At the tip of a drone's 22 mm carbon rail, a motor stands on an upper clamp half, and this lower half closes the clamp and houses the motor's speed controller. With the origin on the rail's axis under the motor (mm; x toward the tip, z up), the rail ends at x 35, the upper half stops at z 0.5 and has M3 threads at x ±29, y ±14. The controller is 42 × 30 × 9, needs cooling by the propeller's downwash, and takes its leads at its outer end after they loop out of the rail's open end; the motor lifts with 45 N and turns against the mount with 1.4 N m, and 800 pieces are needed a year.

When the motor lifts, the upper half wants to leave the rail, so this half carries the 45 N from below, about 11 N a screw. I mill it from 6061-T6, which also takes the controller's heat.

The seat is a half bore of 22 mm, 12.5 mm long at each end of the 70 mm block. The block stops 0.5 mm below the rail's axis, so the screws squeeze the tube before the halves can meet.

Under the rail is a bay of 45 × 32 mm, which leaves 1 mm or more round the controller. Its floor is only 1.5 mm thick and lies in the downwash; the controller is glued to it. The bay hangs below the clamp as a shorter belly, 49 mm long, so the screw heads sit beside it on the step at z −15. An 18 mm wide opening in the belly's outer end lets the leads come back in.

The model, in FreeCAD:

```python
"""End mount bottom."""

import FreeCAD as App
import Part
from FreeCAD import Vector

CLEAR = {3: 3.4}  # clearance holes
RAIL_D = 22
MOUNT_L, MOUNT_W, MOUNT_R = 70, 36, 4
MOUNT_STEP = -15
MOUNT_BOTTOM = -24
MOUNT_GAP = 0.5  # each half stops this far from the rail's axis
MOUNT_FLOOR = -22.5
MOUNT_WALL = 2
MOUNT_BAY_L, BAY_R = 45, 3.5  # room for the speed controller
MOUNT_SCREW_X = 29
MOUNT_SCREW_Y = 14
MOUNT_WIRE_W = 18


def four(x, y):
    return [(x, y), (-x, y), (-x, -y), (x, -y)]


def rounded_block(x, length, width, radius, bottom, top):
    """A block centred on (x, 0), with its upright edges rounded."""
    block = Part.makeBox(length, width, top - bottom, Vector(x - length / 2, -width / 2, bottom))
    upright = [e for e in block.Edges if e.BoundBox.XLength < 0.01 and e.BoundBox.YLength < 0.01]
    return block.makeFillet(radius, upright)


END_SCREWS = four(MOUNT_SCREW_X, MOUNT_SCREW_Y)

edge = rounded_block(0, MOUNT_L, MOUNT_W, MOUNT_R, MOUNT_STEP, -MOUNT_GAP)
belly = rounded_block(0, MOUNT_BAY_L + 2 * MOUNT_WALL, MOUNT_W, BAY_R + MOUNT_WALL, MOUNT_BOTTOM, MOUNT_STEP)
bay = rounded_block(0, MOUNT_BAY_L, MOUNT_W - 2 * MOUNT_WALL, BAY_R, MOUNT_FLOOR, 0)
wire_way = rounded_block(
    MOUNT_L / 2, MOUNT_L - MOUNT_BAY_L + 2 * BAY_R, MOUNT_WIRE_W, BAY_R, MOUNT_STEP + MOUNT_BOTTOM, MOUNT_STEP
)
rail = Part.makeCylinder(RAIL_D / 2, 2 * MOUNT_L, Vector(-MOUNT_L, 0, 0), Vector(1, 0, 0))

bottom = edge.fuse(belly).removeSplitter()
bottom = bottom.cut(bay)
bottom = bottom.cut(rail)
for x, y in END_SCREWS:
    bottom = bottom.cut(Part.makeCylinder(CLEAR[3] / 2, -MOUNT_BOTTOM, Vector(x, y, MOUNT_BOTTOM)))
bottom = bottom.cut(wire_way)

result = bottom.removeSplitter()
Part.show(result)
```
